A motor's magnet ring, 17 mm in the bore and 16 mm long, has to be carried on the 6 mm journal of a ball screw, standing from 5 to 21 mm outward of the bearing block's face. The same piece passes the clamping force and up to 900 N of thrust from an M6 x 0.75 nut at 21 mm to a bearing's inner ring, 10.2 mm across, whose face lies at -2 mm; on the way it runs through a fixed 15.5 mm hole that ends at 2 mm, and then inside windings of 28 mm bore. Torque peaks at 0.40 N m and comes through a 2 x 2 x 8 mm key with round ends, which stands 0.8 mm proud of the journal; 120 pieces are wanted a year.

Everything about this piece is round except the keyway, so it is turned from 303, which cuts freely and needs no plating, and then broached.

The nose is 9.6 mm across, so it touches only the inner ring and stays clear of the fixed hole. A 20 mm collar from 3 to 5 mm gives the magnet ring a face to stand against, and still leaves 1 mm to the end of the hole. The seat behind it is 16.96 mm, which leaves 0.02 mm all round for adhesive, with a 0.5 mm chamfer to start the ring.

The bore is 6.01 mm. The keyway is 2 mm wide and reaches 4 mm from the axis, 0.2 above the key, and runs right through because a broach must come out at the far end. That leaves just under 0.7 mm of wall at the keyway's corners in the nose, the weakest place: 900 N over 42 mm² is 21 MPa, and 2 kN of clamping force on top would make it 69 MPa. The key's flank sees 0.40 / 0.003 = 133 N over 0.8 x 6 mm, or 28 MPa. Both are low for this steel.

The model, in CadQuery:

```python
"""Rotor hub."""

import cadquery as cq

LEAD_IN = 0.5
BEARING_D = 6
ROTOR_BORE = 17
ROTOR_Z = 5
ROTOR_L = 16
BEARING_SINK = 2
HUB_END = ROTOR_Z + ROTOR_L
KEY_W = 2


def turned(points):
    """A body of revolution about z from its (radius, z) outline."""
    return cq.Workplane("XZ").polyline(points).close().revolve(360, (0, 0, 0), (0, 1, 0))


def make_rotor_hub():
    nose, collar, seat, hole = 4.8, 10, ROTOR_BORE / 2 - 0.02, BEARING_D / 2 + 0.005
    hub = turned([(hole, -BEARING_SINK), (nose, -BEARING_SINK), (nose, ROTOR_Z - 2), (collar, ROTOR_Z - 2), (collar, ROTOR_Z),
                  (seat, ROTOR_Z), (seat, HUB_END - LEAD_IN), (seat - LEAD_IN, HUB_END), (hole, HUB_END)])
    keyway = (
        cq.Workplane("XY", origin=(0, 0, -BEARING_SINK))
        .box(BEARING_D / 2 + 1, KEY_W, HUB_END + BEARING_SINK, centered=(False, True, False))
    )
    return hub.cut(keyway)


result = make_rotor_hub()
```
